Where a robot's forearm rolls against its elbow, a lip seal in the elbow keeps dust and oil mist out. The forearm is a casting and too rough to seal on, so it needs a running surface.
- Datum: the forearm's end face, z = 0, on the roll axis; z points into the forearm.
- Forearm: recess Ø94 H7, 4 deep.
- Seal: for a Ø90 shaft, 100 outside, from z = −7 to −1, with its lip near z = −5.
- Inside the seal, a ring of screw heads stands still with the elbow: Ø79.5 over the heads, up to z = −5.
- Motion: ±180° at up to 300°/s, no load but the lip.
- Number needed: 300 a year.

The lip moves at only π × 0.09 × 50 / 60 = 0.24 m/s, so steel isn't needed. I turn the ring from 6061 tube and hard-anodise it 25 µm, which gives the lip a hard surface at little weight. The seal's land and the press seat are cut in one chucking, so the land runs true to the forearm.

The land is Ø90 and starts at z = −6.5, 1.5 mm beyond the lip, with a chamfer so that the lip isn't cut as the forearm goes on. The other end is a collar of Ø94.08, 4 mm long, pressed 0.08 mm tight into the recess until it meets the floor.

The bore is 84 mm. It has to pass over the elbow's screw heads, which reach 1.5 mm into it, and clears them by 2.2 mm a side. The wall under the lip is then 3 mm.

The model, in OpenSCAD:

```openscad
// J4 seal sleeve.

$fn = 360;

LEAD_IN = 0.5;  // chamfer of bores and spigots
TIGHT = 0.02;
SEAM = 89;
J4_SEAL = [90, 100, 6];
J4_RELIEF = [94, 4];
FORE_START = SEAM + 1;

start = FORE_START - SEAM - J4_SEAL[2] - 1.5;
end = J4_RELIEF[1];
seal_r = J4_SEAL[0] / 2;
relief_r = J4_RELIEF[0] / 2 + 2 * TIGHT;
bore_r = (J4_SEAL[0] - 6) / 2;

module half_section() {
    polygon([
        [seal_r - LEAD_IN, start],
        [seal_r, start + LEAD_IN],
        [seal_r, 0],
        [relief_r, 0],
        [relief_r, end - LEAD_IN],
        [relief_r - LEAD_IN, end],
        [bore_r + LEAD_IN, end],
        [bore_r, end - LEAD_IN],
        [bore_r, start + LEAD_IN],
        [bore_r + LEAD_IN, start]
    ]);
}

rotate_extrude() half_section();
```
